We need 2,000 handwheels a year for a bench coil winder, made in a machine shop with its own small foundry and money for patterns; the right hand pushes with up to 50 N on a grip whose M8 pin stands 100 mm from the axis, and the wheel should help keep the motion even on fine wire. It sits on a 12 mm shaft that reaches 25 mm beyond a clip, with a 4 x 4 mm key from 3 to 21 mm beyond it whose top is 7.5 mm from the axis. The shaft lies 129 mm above the shelf or bench, and in use the bench ends level with the clip, so that the wheel and the hand turn beyond its edge; the end of a 14 mm spindle stands 7 mm beyond the clip at 97 mm from the shaft axis, and some owners will later drive the wheel by a Z-section V-belt.

With a foundry in house, grey iron gives the heavy rim, curved spokes and hub in one casting. The mould parts through the three spokes, whose oval section, 23 x 11 mm, draws freely both ways. If one spoke took the whole push, 50 N x 77 mm would stress it to about 7 MPa.

The wheel is 240 mm across, which leaves 9 mm above the shelf. The grip pin's axis passes only 29 mm above it, too low for a fist, so the wheel must be cranked beyond the bench's edge. Its rim, 16 mm wide and 20 mm deep, weighs about 1.2 kg and steadies the turning on fine wire. The belt groove is turned in it: 10 mm wide, 11 mm deep, at 38°. A Z belt is 6 mm high, so it wedges on the flanks and never touches the floor.

The hub stands 11 mm behind the rim, so the rim clears the spindle end by 4 mm. An M6 screw through the hub clamps the key. One spoke meets the rim at the 24 mm boss for the grip pin, where the push enters.

The model, in CadQuery:

```python
"""Handwheel. z runs along the shaft, away from the clip, from the middle of the rim; the hub meets the clip at z = -19."""

from math import cos, radians, sin, tan
import cadquery as cq

CHAMFER = 0.5
SET_SCREW_D = 6
STOCK = 2.5
SHAFT_D = 12
HUB_FIT = 0.01
KEY_W = 4
HUB_KEYWAY_W = KEY_W + HUB_FIT
KEYWAY_TOP = 7.8
WHEEL_D, RIM_BORE, RIM_W = 240, 200, 16
BELT_W, BELT_DEPTH, BELT_ANGLE = 10, 11, 38  # V-belt section Z, ISO 4183
HUB_D, HUB_NECK_D, HUB_BACK, HUB_SCREW_AT = 46, 32, -19, -13
SPOKES, SPOKE_W, SPOKE_T = 3, 23, 11
SPOKE_PATH = [(8, 50), (62, 16), (107, -2)]  # radius, degrees from the grip
CRANK_R, GRIP_BOSS_D = 100, 24
GRIP_THREAD = 8


def turned(outline):
    """A body of revolution from (diameter, z) corners."""
    return (
        cq.Workplane("XZ")
        .polyline([(d / 2, z) for d, z in outline])
        .close()
        .revolve(360, (0, 0, 0), (0, 1, 0))
    )


def shaft(outline, bore=0):
    """The outline, solid or round a bore with chamfered mouths."""
    z0, z1, mouth = outline[0][1], outline[-1][1], bore + 2 * CHAMFER
    return turned(outline + ([(mouth, z1), (bore, z1 - CHAMFER), (bore, z0 + CHAMFER), (mouth, z0)] if bore else [(0, z1), (0, z0)]))


def keyway(width):
    return cq.Workplane("XY").box(KEYWAY_TOP, width, 80, centered=(False, True, True))


def wheel_blank():
    """The casting, parted through the spokes, with stock on rim, hub and grip boss."""
    side, outside, inside, hub = RIM_W / 2 + STOCK, WHEEL_D / 2 + STOCK, RIM_BORE / 2, HUB_D / 2
    path = cq.Edge.makeThreePointArc(
        *[cq.Vector(-r * cos(radians(angle)), -r * sin(radians(angle)), 0) for r, angle in SPOKE_PATH]
    )
    spoke = (
        cq.Workplane(cq.Plane(origin=path.startPoint(), xDir=(0, 0, 1), normal=path.tangentAt(0)))
        .ellipse(SPOKE_T / 2, SPOKE_W / 2)
        .sweep(cq.Workplane(obj=path))
    )
    blank = (
        cq.Workplane("XZ")
        .moveTo(inside + 2, -side)
        .lineTo(outside, -side)
        .lineTo(outside + 0.5, 0)
        .lineTo(outside, side)
        .lineTo(inside + 2, side)
        .threePointArc((inside, 0), (inside + 2, -side))
        .close()
        .moveTo(hub - 1.5, side)
        .lineTo(0, side)
        .lineTo(0, HUB_BACK - STOCK)
        .lineTo(HUB_NECK_D / 2 + STOCK, HUB_BACK - STOCK)
        .lineTo(hub - 1.5, -side)
        .threePointArc((hub, 0), (hub - 1.5, side))
        .close()
        .revolve(360, (0, 0, 0), (0, 1, 0))
        .rotate((0, 0, 0), (0, 0, 1), -20)
    )
    for i in range(SPOKES):
        blank = blank.union(spoke.rotate((0, 0, 0), (0, 0, 1), i * 360 / SPOKES))
    # the spoke roots on the hub
    reach = SPOKE_T / 2 + 1
    roots = cq.selectors.BoxSelector((-HUB_D, -HUB_D, -reach), (HUB_D, HUB_D, reach), boundingbox=True)
    blank = blank.edges(roots).fillet(3)
    boss = shaft([(GRIP_BOSS_D - 2, -side), (GRIP_BOSS_D, 0), (GRIP_BOSS_D - 2, side)])
    return blank.union(boss.translate((-CRANK_R, 0, 0)))


BELT_FLOOR = BELT_W - 2 * BELT_DEPTH * tan(radians(BELT_ANGLE / 2))
WHEEL = [(HUB_NECK_D - 2 * CHAMFER, HUB_BACK), (HUB_NECK_D, HUB_BACK + CHAMFER), (HUB_NECK_D, -RIM_W / 2),
         (WHEEL_D - 2 * CHAMFER, -RIM_W / 2), (WHEEL_D, CHAMFER - RIM_W / 2),
         (WHEEL_D, -BELT_W / 2), (WHEEL_D - 2 * BELT_DEPTH, -BELT_FLOOR / 2), (WHEEL_D - 2 * BELT_DEPTH, BELT_FLOOR / 2), (WHEEL_D, BELT_W / 2),
         (WHEEL_D, RIM_W / 2 - CHAMFER), (WHEEL_D - 2 * CHAMFER, RIM_W / 2)]

grip_hole = cq.Workplane("XY", origin=(-CRANK_R, 0, 0)).circle(GRIP_THREAD / 2).extrude(RIM_W, both=True)
screw_hole = cq.Workplane("YZ", origin=(0, 0, HUB_SCREW_AT)).circle(SET_SCREW_D / 2).extrude(HUB_D / 2)

result = (
    wheel_blank()
    .intersect(shaft(WHEEL, SHAFT_D))
    .cut(keyway(HUB_KEYWAY_W))
    .cut(grip_hole)
    .cut(screw_hole)
)
```
